- This lever holds a breaker's latch and lets it go on overload or short circuit.
- Datum: its pivot, a fixed 2 mm steel dowel; side view, right and up positive; depth from the case's middle plane.
- The latch lever's tail, at depth +3.1 to +5, arrives 7.4 mm right and 3 mm up. It pushes right and slightly up with about 7 N.
- A 1.6 mm striker comes down on the middle plane, 21.2 mm to the right. Its tip rests 1.6 mm above the pivot and travels 3.2 mm.
- A bimetal 5 mm wide, centred on the middle plane, ends 10 mm to the left, its top 4 mm below the pivot. It rises about 2 mm and is weak.
- Either one must release the tail.
- A torsion spring of 5.3 mm diameter sits round the dowel's boss at depth -4 to -6.5. One leg must turn the lever back.
- That boss ends at depth -3.65, and the cover's boss at +5.15. The lever turns between them.
- Warm, dry, electrically live surroundings; 1,000,000 pieces a year.

Two actuators push on opposite sides of the pivot, the striker down on the right and the bimetal up on the left. A two-armed lever lets both turn it the same way.

The latch edge must keep its size for years, so I mould it in PBT-GF30 V0, which takes up little water. The tooth is 0.6 mm deep. Its face is angled so that the tail's push passes about 0.4 mm from the pivot. The 7 N then hardly turns the lever, and the weak bimetal has mainly friction to overcome. The tooth's edge lies 8 mm from the pivot, so releasing takes roughly 0.6 / 8 = 0.075 rad, or 4.3°. At the striker that is 1.6 mm. With 0.8 mm of run-up it takes about 2.4 mm of the 3.2 mm stroke.

The arms lie in a 2 mm thick plate near the middle plane, and only the tooth and the hub rise to the latch lever's level. A 1.6 mm peg reaches down past the spring's leg. The hub's foot widens to 5.3 mm and keeps the spring from climbing.

The part in FreeCAD (millimetres):

```python
"""Trip lever. The bimetal lifts its short arm, or the striker knocks its long arm down; either draws the tooth off the latch lever."""

import math

import FreeCAD as App
import Part
from FreeCAD import Vector


def relative(point, origin):
    return point[0] - origin[0], point[1] - origin[1]


DRAFT = 0.6
PAD = 6.6
TRIP_PIN = (-50, -14.5)
TRIP_PEG = (-45, -14.3)
PIN_D = 2
PLAY = 0.1
HUB_D = 4.2
HUB_Z = 5
HUB_FOOT = -3.5
PEG_D = 1.6
TRIP_Z = (-0.8, 1.2)
TOOTH = [(4.4, 1.05), (7.5, 2.85), (7.3, 3.4)]  # catches the latch lever's tail 0.6 deep; switched off, the tail stands 1.5 clear
TRIP = [(0, 1.5), *TOOTH, (10, 3.1, 1), (13, 0.8, 2), (23, 0.8, 0.3), (23, -0.6, 0.3), (0, -1.8), (-9.9, -3.3, 0.8), (-10.2, -1, 0.8)]
RESET_COLLAR_D = 5.3  # the foot of the trip lever's hub keeps the reset spring down


def drafted(corners, z0, z1):
    """Extrudes a face from z0 to z1, narrowing by the mould's draft.

    The face goes clockwise through corners (x, y) or (x, y, radius).
    """
    inset = abs(z1 - z0) * math.tan(math.radians(DRAFT))
    rise = Vector(0, 0, z1 - z0)
    points = [Vector(corner[0], corner[1], z0) for corner in corners]
    inward = [(q - p).cross(Vector(0, 0, 1)).normalize() for p, q in zip(points, points[1:] + points[:1])]

    faces = []
    slants = []  # the lines up each corner, where its two sides end
    for i, corner in enumerate(corners):
        before, after = inward[i - 1], inward[i]
        miter = (before + after) * (1 / (1 + before.dot(after)))
        if len(corner) == 3:
            axis = before.cross(after)
            radius = corner[2] if axis.z < 0 else -corner[2]  # negative in a hollow corner
            centre = points[i] + miter * radius
            start = centre - before * radius
            end = centre - after * radius
            first = (start, start + before * inset + rise)
            last = (end, end + after * inset + rise)
            line = Part.LineSegment(*first).toShape()
            faces.append(line.revolve(centre, axis, math.degrees(before.getAngle(after))))
        else:
            first = last = (points[i], points[i] + miter * inset + rise)
        slants.append((first, last))

    for (_, a), (b, _) in zip(slants, slants[1:] + slants[:1]):
        faces.append(Part.Face(Part.makePolygon([a[0], a[1], b[1], b[0], a[0]])))

    ends = []
    for z in (z0, z1):
        edges = [e for f in faces for e in f.Edges if abs(e.CenterOfMass.z - z) < 1e-5]
        ends.append(Part.Face(Part.Wire(Part.sortEdges(edges)[0])))
    return Part.makeSolid(Part.makeShell(faces + ends))


def post(at, d, z0, z1):
    height = abs(z1 - z0)
    top = d / 2 - height * math.tan(math.radians(DRAFT))
    return Part.makeCone(d / 2, top, height, Vector(*at, z0), Vector(0, 0, z1 - z0))


low, high = TRIP_Z
lever = drafted(TRIP, low, high)
lever = lever.fuse(drafted([*TOOTH, (9.5, 3.1), (9.5, 0.8), (4.4, -0.2)], low, HUB_Z))
lever = lever.fuse(post(relative(TRIP_PEG, TRIP_PIN), PEG_D, low, -PAD))
for d, end in ((HUB_D, HUB_Z), (RESET_COLLAR_D, HUB_FOOT)):
    lever = lever.fuse(post((0, 0), d, low, end))
lever = lever.cut(Part.makeCylinder((PIN_D + PLAY) / 2, 2 * HUB_Z, Vector(0, 0, -HUB_Z)))

result = lever.removeSplitter()
Part.show(result)
```
